- This part presses two neighbouring solar module frames down on their rail, sets the gap between them and connects them electrically.
- Datum: the bolt's axis and the frames' top faces.
- Frames: anodised aluminium, sides 8.5 mm either side of the axis once spaced. Reach at least 7 mm over each; glass starts 10 mm in from the edge. The anodising must be pierced.
- Bolt: M8, through the middle, with a washer 13 outside and 8.4 inside on top. The washer's seat may be at most 8.9 mm above the frames.
- Spring below: 11.8 outside, pushing up with 4 to 12 N round the bolt.
- Load: up to 8 kN from the washer, half to each frame. The part must not turn as the bolt is tightened.
- Outdoors for 25 years.
- Yearly need: 500,000.

Bending across the bolt hole decides the strip. Each frame's 4 kN acts about 9.8 mm from the washer's load, which makes 39 N m. Half-hard 301, 3.2 mm thick, takes 24.2 × 3.2² / 4 × 760 MPa = 47 N m beside the hole before it yields right through. Strip of 2.5 mm would take 29. The surface already yields at 24.2 × 3.2² / 6 × 760 MPa = 31 N m, so at 8 kN the plate takes a slight set. Two embossed ribs add only about 2%, so this needs a test.

The plate is notched in a progressive die and formed in one stroke, with inside bends of 3.2 mm.

Its back stands 3 mm above the fingers, which puts the washer's seat 6.2 mm above the frames. Three fingers a side reach 17 mm from the axis and cover 8.5 mm of frame. Between them, pointed teeth follow the slope to 0.6 mm below the fingers. Punching from the top keeps their lower edges sharp.

At each end a flap 17 mm wide bends down 70 degrees between the frames. It sets the gap and stops the plate turning.

The part in build123d (millimetres):

```python
"""Top plate. z = 0 is the top of its back, 6.2 mm above the frames' top faces; the bolt's axis is x = y = 0."""

from math import cos, radians, sin
from build123d import *

SHEET, BEND_R = 3.2, 3.2
BACK_L, BACK_W, PLATE_W = 32.6, 12.5, 34
RISE, SLOPE = 3, 45  # the back stands above the fingers on sloping sides
END_FINGER_W, MID_FINGER_W = 4.2, 5.8
TOOTH_W, ROOT_R, BITE = 5.4, 1.2, 0.6  # the teeth reach below the fingers, through the frame's anodising
NECK_W, NECK_R, STUB_L = 11.5, 0.45, 0.5
FLAP_W, FLAP_L, FLAP_ANGLE, FLAP_R = 17, 7, 70, 1.6
RIB_X, RIB_L, RIB_W, RIB_H = 10, 12, 2.8, 0.7
BOLT_HOLE = 8.4  # ISO 273 fine
MID_R = BEND_R + SHEET / 2
SLOPE_L = (RISE - 2 * MID_R * (1 - cos(radians(SLOPE)))) / sin(radians(SLOPE))
TOOTH_L = (RISE + BITE - BEND_R * (1 - cos(radians(SLOPE)))) / sin(radians(SLOPE)) - SLOPE_L
FINGER_L = (PLATE_W - BACK_W) / 2 - 2 * MID_R * sin(radians(SLOPE)) - SLOPE_L * cos(radians(SLOPE))
NECK_X = BACK_L / 2 + STUB_L
NOTCH_W = (BACK_L - MID_FINGER_W) / 2 - END_FINGER_W
TOOTH_X = (MID_FINGER_W + NOTCH_W) / 2


def sheet_section(flat, *runs):
    """Half a section through the plate: a flat from the middle, then each run's bend downward and its straight."""
    with BuildSketch() as section:
        with BuildLine():
            path = Line((0, -SHEET / 2), (flat, -SHEET / 2))
            for angle, length in runs:
                path = JernArc(path @ 1, path % 1, MID_R, -angle)
                if length:
                    path = Line(path @ 1, path @ 1 + (path % 1) * length)
        trace(line_width=SHEET)
    return section.sketch


def past_bend(flat, angle):
    """The underside just past a bend that starts at x = flat; its x runs down the slope."""
    return Pos(flat, 0, -SHEET - BEND_R) * Rot(0, angle, 0) * Pos(0, 0, BEND_R)


def rib():
    """A shallow bead across the back, standing on z = 0."""
    radius = (RIB_W**2 / 4 + RIB_H**2) / (2 * RIB_H)
    with BuildPart() as bead:
        with BuildSketch(Plane.XY.offset(RIB_H - radius)):
            SlotCenterToCenter(RIB_L - RIB_W, 2 * radius, rotation=90)
            split(bisect_by=Plane.YZ)
        revolve(axis=Axis((0, 0, RIB_H - radius), (0, 1, 0)))
        split(bisect_by=Plane.XY)
    return bead.part


def tooth_outline():
    """A bonding tooth between two round roots, from the foot of the sloping side."""
    with BuildSketch() as notch:
        Rectangle(2 * TOOTH_L, NOTCH_W, align=(Align.MIN, Align.CENTER))
        Polygon((0, -TOOTH_W / 2), (TOOTH_L, 0), (0, TOOTH_W / 2), align=None, mode=Mode.SUBTRACT)
        fillet(notch.vertices().group_by(Axis.X)[0], ROOT_R)
    with BuildSketch() as tooth:
        Rectangle(2 * TOOTH_L, NOTCH_W, align=(Align.MIN, Align.CENTER))
        add(notch.sketch, mode=Mode.SUBTRACT)
    return tooth.sketch


def flap_outline():
    """A flap on the stub of its neck, from the end of the neck's bend."""
    with BuildSketch() as flap:
        Rectangle(STUB_L, NECK_W, align=(Align.MIN, Align.CENTER))
        with Locations((STUB_L + FLAP_L / 2, 0)):
            RectangleRounded(FLAP_L, FLAP_W, FLAP_R)
        fillet(flap.vertices().sort_by_distance((STUB_L, 0))[:2], NECK_R)
    return flap.sketch


with BuildPart() as plate:
    # one quarter: the back with its sloping side, and the fingers that press the frame
    with BuildSketch(Plane.YZ):
        add(sheet_section(BACK_W / 2, (SLOPE, SLOPE_L)))
    extrude(amount=BACK_L / 2)
    for start, width in (0, MID_FINGER_W / 2), (BACK_L / 2 - END_FINGER_W, END_FINGER_W):
        with BuildSketch(Plane.YZ.offset(start)):
            add(sheet_section(BACK_W / 2, (SLOPE, SLOPE_L), (-SLOPE, FINGER_L)))
        extrude(amount=width)
    # the bonding tooth, which carries on down the slope
    with BuildSketch(Plane(Pos(TOOTH_X, 0) * Rot(0, 0, 90) * past_bend(BACK_W / 2, SLOPE) * Pos(SLOPE_L, 0))):
        add(tooth_outline())
    extrude(amount=SHEET)
    # the neck, and the flap that sets the gap between the modules
    with BuildSketch(Plane.XZ):
        add(sheet_section(NECK_X, (FLAP_ANGLE, 0)))
    extrude(amount=-NECK_W / 2)
    fillet(plate.edges().filter_by(Axis.Z).sort_by_distance((BACK_L / 2, NECK_W / 2, -SHEET / 2))[0], NECK_R)
    with BuildSketch(Plane(past_bend(NECK_X, FLAP_ANGLE))):
        add(flap_outline())
    extrude(amount=SHEET)
    split(bisect_by=Plane.XZ, keep=Keep.BOTTOM)
    mirror(about=Plane.XZ)
    # the embossed rib
    with Locations((RIB_X, 0, 0)):
        add(rib())
    with Locations((RIB_X, 0, -SHEET)):
        add(rib(), mode=Mode.SUBTRACT)
    mirror(about=Plane.YZ)
    Hole(BOLT_HOLE / 2)

result = plate.part
```
